- Closes the aft end of a 150 mm watertight hull on a small surface craft. It is opened for service and carries the tail cone. Six a year.
- Datum: the aft face of the hull's collar.
- Collar: bore 124 mm with a short lead-in; four blind M4 threads, 9 mm deep, on a 133 mm circle at 45° to the vertical.
- Tail cone: 150 mm outside, bored 143.6 mm for 17 mm. Its four M4 screws stand at 90°, 10 mm from its front edge.
- Three cable fittings and a relief valve, all with 7/16-20 shanks 14 mm long and 5 mm nuts, at the corners of a 44 mm square.
- A zinc disc, 25 mm across, on the axis outside, held by an M5 screw and in contact with bare metal.
- Pressure: up to 0.3 bar from inside; a vacuum during leak tests.
- Salt water outside, dry inside. It must come out without prying.

The lid is a plug, a flange and a spigot on one axis, so it is turned from 6061, then drilled and hard anodised with threads and anode seat masked.

The plug is 123.86 mm in the 124 mm bore. Its groove leaves 1.95 mm for a 2.5 mm O-ring, a 22% squeeze. At 0.3 bar the lid pushes 0.03 × π × 62² = 362 N, or 91 N a screw. The floor is 3 mm thick, which also leaves the connector shanks ample thread for their nuts.

The anode's M5 thread would pierce that floor, so a 14 mm boss on the dry side holds it blind.

The flange is 14 mm thick and flush with the hull. Behind it a 143 mm spigot, 16 mm long, takes the cone. The lid screws sit in pockets down to a ledge 5 mm above the collar. Two further M4 threads on the same circle let two of those screws jack the lid out.

The part in build123d (millimetres):

```python
"""Stern lid. z = 0 is the aft face of the collar; z runs aft and y is up.

UP, AFT and the like name the craft's axes, not the lid's.
"""

from math import cos, radians, sin
from build123d import *

HULL_R = 75
LID_FLANGE = 14
EDGE = 0.5  # lead-in on bores and spigots
PLATE_T = 3
BOSS_R, BOSS_LEN = 7, 11  # on the dry side; its blind thread takes the anode's screw, or a puller
SEAT_R, SEAT_BORE_R, SEAT_LEN = 71.5, 67, 16  # the spigot that carries a cone
LID_PLUG_R, LID_PLUG_LEN, LID_RECESS_R, LID_LEDGE = 61.93, 11, 57, 5
LID_GROOVE, LID_GROOVE_W, LID_GROOVE_R = -7, 3.3, 60.05  # static gland for 2.5 mm cord
LID_SCREW_R, LID_SCREWS, LID_POCKET_D = 66.5, 4, 7.6
JACK_ANGLE = 22.5  # two of the lid's own screws jack it out of the collar
PORT_D = 11.3
LID_PORT_PITCH = 44
TAIL_SCREWS = (0, 90, 180, 270)
CONE_SCREW_AT = 10
CLEARANCE = {2.5: 2.9, 3: 3.4, 4: 4.5, 5: 5.5, 6: 6.6}
PITCH = {2.5: 0.45, 3: 0.5, 4: 0.7, 5: 0.8, 6: 1, 12: 1.5}
ANODE_THREAD = (5, 9, 10.5)
BELOW = (Align.CENTER, Align.CENTER, Align.MAX)
UP = (0, 0, 1)
AFT = (1, 0, 0)
FORE = (-1, 0, 0)
PORT = (0, -1, 0)
STARBOARD = (0, 1, 0)


def polar(r, angle):
    return r * cos(radians(angle)), r * sin(radians(angle))


def circle_of(r, count, start=0):
    return [polar(r, start + k * 360 / count) for k in range(count)]


def grid_of(along, across):
    return [(i * along / 2, k * across / 2) for i in (-1, 1) for k in (-1, 1)]


def facing(point, way, x_dir=None):
    """A place whose z points the given way."""
    return Location(Plane(origin=point, x_dir=x_dir or {AFT: STARBOARD, FORE: PORT}.get(way, AFT), z_dir=way))


def radial(r, z, angles):
    """Places round z that point outward."""
    return [facing((*polar(r, a), z), (*polar(1, a), 0), UP) for a in angles]


def half_section(*points):
    """The outline of a round piece, as (radius, z)."""
    with BuildSketch(Plane.XZ) as outline:
        Polygon(*points, align=None)
    return outline.sketch


def groove(r0, r1, z, width):
    revolve(half_section((r0, z), (r1, z), (r1, z + width), (r0, z + width)), Axis.Z, mode=Mode.SUBTRACT)


def sink(d, deep):
    Cylinder(d / 2, deep, align=BELOW, mode=Mode.SUBTRACT)


def tap(size, deep, drilled):
    sink(size, deep)
    sink(size - PITCH[size], drilled)


LID_PORTS = grid_of(LID_PORT_PITCH, LID_PORT_PITCH)
LID_SCREW_SPOTS = circle_of(LID_SCREW_R, LID_SCREWS, 45)
JACK_SPOTS = circle_of(LID_SCREW_R, 2, JACK_ANGLE)


def seat_outline(flange):
    top = flange + SEAT_LEN
    return [(HULL_R, flange), (SEAT_R, flange), (SEAT_R, top - 2 * EDGE), (SEAT_R - 2 * EDGE, top)]


def boss_outline(face):
    return [(BOSS_R - EDGE, face - BOSS_LEN), (BOSS_R, face - BOSS_LEN + EDGE), (BOSS_R, face)]


LID_FLOOR = PLATE_T - LID_PLUG_LEN
LID_PLUG = [(LID_PLUG_R - EDGE, -LID_PLUG_LEN), (LID_PLUG_R, 3 * EDGE - LID_PLUG_LEN), (LID_PLUG_R, 0), (HULL_R, 0)]
LID_BORE = [(SEAT_BORE_R, LID_FLANGE + SEAT_LEN), (SEAT_BORE_R, LID_LEDGE), (LID_RECESS_R, LID_LEDGE), (LID_RECESS_R, LID_FLOOR)]

with BuildPart() as lid:
    revolve(half_section((0, -LID_PLUG_LEN - BOSS_LEN), *boss_outline(-LID_PLUG_LEN), *LID_PLUG, *seat_outline(LID_FLANGE), *LID_BORE, (0, LID_FLOOR)), Axis.Z)
    groove(LID_GROOVE_R, HULL_R, LID_GROOVE, LID_GROOVE_W)
    with Locations(Plane.XY.offset(LID_FLOOR)):
        tap(*ANODE_THREAD)
        with Locations(*LID_PORTS):
            sink(PORT_D, PLATE_T)
    for places, d in ((LID_SCREW_SPOTS, CLEARANCE[4]), (JACK_SPOTS, 4)):
        with Locations(*[(x, y, LID_FLANGE + SEAT_LEN) for x, y in places]):
            sink(LID_POCKET_D, LID_FLANGE + SEAT_LEN - LID_LEDGE)
            sink(d, LID_FLANGE + SEAT_LEN)
    with Locations(*radial(SEAT_R, LID_FLANGE + CONE_SCREW_AT, TAIL_SCREWS)):
        sink(4, 2 * (SEAT_R - SEAT_BORE_R))

result = lid.part
```
